A standby diesel engine is kept warm by coolant that a pump sends past a 3 kW immersion heater, and this is the vessel round that heater. Measured from the vessel's axis, which lies level, and its front end, flat steel end plates of 3 mm close it at 0 and 366; the front one carries the heater on the axis, with a socket 60 across and a loop 37 across that reaches to 321, the rear one has a 12 mm inlet hole centred 39 off the axis, and an upright outlet pipe of 16 outside diameter enters from above at 44, 35 to one side. A sheet jacket leaves 78.5 from the axis to each side and upward; the coolant is at up to 1.5 bar and gets hot when the engine runs, and 200 vessels are built a year.

With flat plates at both ends, the vessel itself can be plain round tube. I saw it to 366 from S235 tube of 127 outside diameter and 3 wall, which welds to the end plates and needs no rolled seam.

The bore of 121 surrounds everything that enters by its ends. The inlet hole reaches 39 + 6 = 45 from the axis, against a bore radius of 60.5, and the heater's socket and loop have water all round. Outside, 78.5 - 63.5 = 15 of air remains to the jacket, so the jacket stays cooler than the tank.

Pressure hardly loads the wall: 0.15 x 60.5 / 3 = 3 MPa. The 3 mm is there to match the end plates for welding.

The only opening in the tube is the 16 hole for the outlet pipe, near the front, so coolant from the rear inlet passes along the heater. Because it lies 35 off the axis, the surface there slopes by 33 degrees. A drill would wander on it, so the hole is milled.

The model, in FreeCAD:

```python
"""Heater tank. Its axis is the X axis, and its front end lies at x = -209."""

import FreeCAD as App
import Part
from FreeCAD import Vector

HEATER_X = (-212, 160)
HEATER_T = 3
HEATER_TANK_D, HEATER_BORE = 127, 16
HEATER_OUT = (-165, -35)


def disc(axis, d, start, end, at=(0, 0)):
    """A cylinder along X (placed in y, z) or Z (placed in x, y)."""
    if axis == "X":
        base, way = Vector(start, *at), Vector(1, 0, 0)
    else:
        base, way = Vector(*at, start), Vector(0, 0, 1)
    return Part.makeCylinder(d / 2, end - start, base, way)


start, end = HEATER_X[0] + HEATER_T, HEATER_X[1] - HEATER_T
tank = disc("X", HEATER_TANK_D, start, end).cut(disc("X", HEATER_TANK_D - 6, start, end))
tank = tank.cut(disc("Z", HEATER_BORE, 0, HEATER_TANK_D, HEATER_OUT))

result = tank
Part.show(result)
```
